A countertop vent has a shallow channel with the hot flue duct in its middle and fresh-air inlets on both sides. We need one small piece that serves at four places: at each end of the duct, to part hot gas from fresh air, and at each end of the channel, to close it.

The channel is 40.4 mm wide inside, and the grille's underside is 20 mm above its floor. The grille is screwed to these pieces with 3.5 mm sheet-metal screws. Beside the duct there are two, 8 mm from the duct's end and 12 mm either side of the middle. At the channel's ends there is one, 8 mm in, on the middle line.

The two inner pieces also carry the duct, about 0.35 kg, by its flat ends. Expect heat, steam and spilled water. That makes 16,000 a year.

One piece for four places means one hole pattern that suits them all. I bend a C, 20 mm high and 38.8 mm wide, so it drops into the channel with 0.8 mm to spare on each side. The upright web parts or closes the channel, and its flat back is where the duct is welded on. The lower leg is welded to the channel's floor.

The upper leg lies right under the grille. It has three screw holes, 8 mm from the web, in the middle and 12 mm to each side. The inner pieces use the outer two, the end pieces the middle one. The holes are drawn into collars, as 0.8 mm sheet alone gives a screw little thread. Both legs are 14 mm.

The material is 430 stainless steel. At 16,000 a year a progressive die pays. A 4 mm hole in the lower leg locates the piece there and again for welding.

CAD program (CadQuery, mm):

```python
"""Vent partition."""

import cadquery as cq

SHEET = 0.8
PILOT = 2.7
COLLAR = 0.9
VENT_WALL = 21
VENT_H = 20
PARTITION_LEG, PARTITION_HOLES = 14, [(8, y) for y in (-12, 0, 12)]

half = VENT_WALL - 2 * SHEET

# channel, bent with an inside radius of SHEET
inside = (
    cq.Workplane("XY", origin=(SHEET, 0, SHEET))
    .box(PARTITION_LEG, 2 * half, VENT_H - 2 * SHEET, centered=(False, True, False))
    .edges("|Y").edges("<X").fillet(SHEET)
)
partition = (
    cq.Workplane("XY")
    .box(PARTITION_LEG, 2 * half, VENT_H, centered=(False, True, False))
    .edges("|Y").edges("<X").fillet(2 * SHEET)
    .cut(inside)
)

# locates it in the die and for welding
locator = cq.Workplane("XY").pushPoints(PARTITION_HOLES[1:2]).circle(4 / 2).extrude(2)
partition = partition.cut(locator)

# screw holes drawn out into collars, on the inside of the top leg
collars = (
    cq.Workplane("XY", origin=(0, 0, VENT_H - SHEET))
    .pushPoints(PARTITION_HOLES)
    .circle((PILOT + SHEET) / 2)
    .extrude(-COLLAR)
)
pilots = (
    cq.Workplane("XY", origin=(0, 0, VENT_H))
    .pushPoints(PARTITION_HOLES)
    .circle(PILOT / 2)
    .extrude(-VENT_H / 2)
)
partition = partition.union(collars).cut(pilots)

result = partition
```
